The left elevator of a survey drone hangs on a flexible hinge in the stabilizer's upper skin and swings 25° up and down. The stabilizer is 10.2 mm thick at the hinge line and tapers straight, alike above and below, to 1.8 mm at the trailing edge 38 mm behind. Its fixed part ends 0.75 mm ahead of the hinge. Along the hinge there's room from the drone's centreline to 441.7 mm.

A control horn sits 220 mm from the centreline. From below it sends up two 5 mm bosses, 18 mm behind the hinge and 10 mm apart, and 2.2 mm screws enter them from above. The air load is about 9 N, and the control rod can push with 66 N. It must not twist noticeably between horn and ends. Volume is 150 a year.

A closed hollow section resists twist best for its weight, and this surface has the same section all along. So I saw it from hollow polycarbonate profile with 0.9 mm skins and drill it; there's no mould for each surface. The last 7 mm towards the trailing edge is solid.

It's 439.7 mm long, which leaves 1 mm at each end. The front face is bevelled by 29.5° from the upper edge, so the lower edge sits 5.3 mm further back. At 25° down that edge is still about 1.5 mm behind the hinge line and touches nothing.

At the horn, the lower skin has 5.4 mm holes that let the bosses in, and the upper skin has 2.6 mm holes for the screws. The bosses then bear against the inside of the upper skin, so tightening doesn't crush the hollow.

The model, in build123d:

```python
"""Elevator left."""

import math
from typing import NamedTuple
from build123d import *

SKIN = 0.9
CLEAR = {2: 2.2, 2.2: 2.6, 2.9: 3.4, 3: 3.4, 4: 4.5, 5: 5.5}  # clearance holes by thread
BOOM_Y = 510


class Foil(NamedTuple):
    """A wing section. Each side is a crest (place and height as shares of the chord) that runs out in a straight wedge of that slope."""
    upper: tuple
    lower: tuple
    wedge: float
    flap: float  # chord of the control surface


class Panel(NamedTuple):
    """A flying surface: x aft from its root's leading edge, y along the span, z toward the hinged skin."""
    foil: Foil
    root: float
    tip: float
    sweep: float
    span: float
    spar: float  # share of the chord
    web: float  # the spar's thickness
    cap: float  # of the carbon strips on the web's edges


TAIL_FOIL = Foil((0.33, 0.057, 0.11), (0.33, 0.057, 0.11), 55, 38)
FIN_ROOT = 30
FIN_CANT = 11
TAIL_CHORD = 178
FIN = Panel(TAIL_FOIL, 197, TAIL_CHORD, 105, 200, 0.13, 4, 0)
CORNER_RISE = 15
CORNER_R = 22
CANT = math.radians(FIN_CANT)
STAB = Panel(TAIL_FOIL, TAIL_CHORD, TAIL_CHORD, 0, BOOM_Y - (FIN_ROOT + FIN.span + CORNER_RISE) * math.sin(CANT) - CORNER_R * math.cos(CANT), 0.13, 4, 1)
ELEVATOR_HORN = 220
HINGE_GAP = 1.5
HINGE_BEVEL = 28  # degrees, reckoned on the depth at the upper front edge; the taper makes the face itself lean 29.5
SERVO_CASE = (30, 32, 10)
COVER_SHEET = 1
HORN_SCREW_X = 18
HORN_SCREW_Y = 5
HORN_BOSS = 5
LONG_LINK = 77
TAIL_COVER = 10.6
HANGING = (Align.CENTER, Align.CENTER, Align.MAX)


def edge_and_chord(panel, y):
    return panel.sweep * y / panel.span, panel.root + (panel.tip - panel.root) * y / panel.span


def trailing_sweep(panel):
    return math.atan2(panel.sweep + panel.tip - panel.root, panel.span)


class Control(NamedTuple):
    """A control surface and its servo on a panel. Its frame lies in the chord plane at the horn: y along the hinge, x aft."""
    panel: Panel
    horn: float  # stations on the panel
    start: float
    end: float
    link: float
    cover: float  # the servo cover's face, from the chord plane

    @property
    def frame(self):
        sweep = trailing_sweep(self.panel)
        return Pos(sum(edge_and_chord(self.panel, self.horn)) - self.panel.foil.flap / math.cos(sweep), self.horn, 0) * Rot(0, 0, -math.degrees(sweep))

    def along(self, station):
        return (station - self.horn) / math.cos(trailing_sweep(self.panel))

    @property
    def ends(self):
        return self.along(self.start), self.along(self.end)

    @property
    def servo(self):
        """The servo's output, in the control's frame: its cover lies flush in the skin."""
        return Pos(-self.link, 0, SERVO_DEPTH - self.cover)


SERVO_DEPTH = COVER_SHEET + 0.5 + SERVO_CASE[2] / 2
ELEVATOR = Control(STAB, ELEVATOR_HORN, 1, STAB.span - 1, LONG_LINK, TAIL_COVER)


def wedge_z(section, x, side, wall=0.0):
    """z of a skin near the trailing edge, x aft of the hinge."""
    slope = (section.upper if side > 0 else section.lower)[2]
    return side * (SKIN + slope * (section.flap - x) - wall * math.hypot(1, slope))


def on_wedge(section, x, side=1):
    """A place on that skin, with x along it."""
    return Pos(x, 0, wedge_z(section, x, side)) * Rot(0, side * math.degrees(math.atan((section.upper if side > 0 else section.lower)[2])), 0)


def flap_section(section):
    """Outline and hollow of a control surface's profile: x aft of the hinge, and z."""
    outlines = []
    for wall, tail in ((0, section.flap), (SKIN, section.flap - 7)):
        nose = HINGE_GAP / 2 + 1.8 * wall
        heel = nose + (wedge_z(section, nose, 1, wall) - wedge_z(section, nose, -1, wall)) * math.tan(math.radians(HINGE_BEVEL))
        outlines.append([(x, wedge_z(section, x, side, wall)) for x, side in ((nose, 1), (heel, -1), (tail, -1), (tail, 1))])
    return outlines


def horn_screws(section):
    return [on_wedge(section, HORN_SCREW_X) * Pos(0, s * HORN_SCREW_Y, 0) for s in (-1, 1)]


def flap(control, mitre=0.0):
    (start, end), (outline, hollow) = control.ends, flap_section(control.panel.foil)
    with BuildPart() as surface:
        with BuildSketch(Plane.XZ.offset(-start)):
            Polygon(*outline, align=None)
            Polygon(*hollow, align=None, mode=Mode.SUBTRACT)
        extrude(amount=start - end - 30)
        split(bisect_by=Plane((0, end, 0), z_dir=(math.sin(mitre), -math.cos(mitre), 0)))
        with Locations(*horn_screws(control.panel.foil)):
            Cylinder(CLEAR[2.2] / 2, 30, mode=Mode.SUBTRACT)
            with Locations((0, 0, -2 * SKIN)):
                Cylinder(HORN_BOSS / 2 + 0.2, 15, align=HANGING, mode=Mode.SUBTRACT)
    return surface.part


def make_elevator_right():
    return flap(ELEVATOR)


piece = make_elevator_right()

with BuildPart() as part:
    mirror(piece, about=Plane.XZ)

result = part.part
```
